Please design the visible top of a knob that clamps a cuvette carousel in a laboratory instrument. Gloved fingers turn it with up to 0.4 N m, then hook under its edge and lift about 2 N.

It is bonded to the stem's flange, whose top face is the datum. The flange is ABS, 33.8 mm across and 2.5 mm thick, with an 18 mm hole in the middle and a small flat on its edge, both to be hidden. The stem below is about 23 mm across. The instrument's lid closes 15 mm above the datum.

Rinsing water and ethanol wipes reach it. One per instrument, 3,000 a year.

The flange is ABS, so the cap is moulded in ABS too: one adhesive suits both, and the cap can have its own colour without painting.

It is a shallow cup, 38 mm across and 6 mm high. At that width 0.4 N m takes about 10 N from each of two opposing fingers, and the edge overhangs the stem by about 7 mm, enough to hook under when lifting.

The recess is 34 mm wide, 0.1 mm clear of the flange all round, so the cap centres itself while the bond cures. It is 3 mm deep, so the rim reaches 0.5 mm below the flange and hides its edge and flat. The top is 3 mm thick and the rim 2 mm.

The flange gives about 640 mm² of bond, so the turning load is only about 0.05 MPa. The upper edge is rounded to 2.5 mm for gloves, and the side has 2° of draft.

CAD program (FreeCAD, mm):

```python
"""Knob cap."""

import FreeCAD as App
import Part
from FreeCAD import Vector
from math import radians, tan

CAP_D = 38
CAP_H = 6

draft = 2
cap = Part.makeCone(CAP_D / 2, CAP_D / 2 - CAP_H * tan(radians(draft)), CAP_H, Vector(0, 0, -3))
top_edge = [e for e in cap.Edges if e.CenterOfMass.z > CAP_H - 3 - 0.01]
cap = cap.makeFillet(2.5, top_edge)

bore = Part.makeCylinder((CAP_D - 4) / 2, 3, Vector(0, 0, -3))

result = cap.cut(bore)
Part.show(result)
```
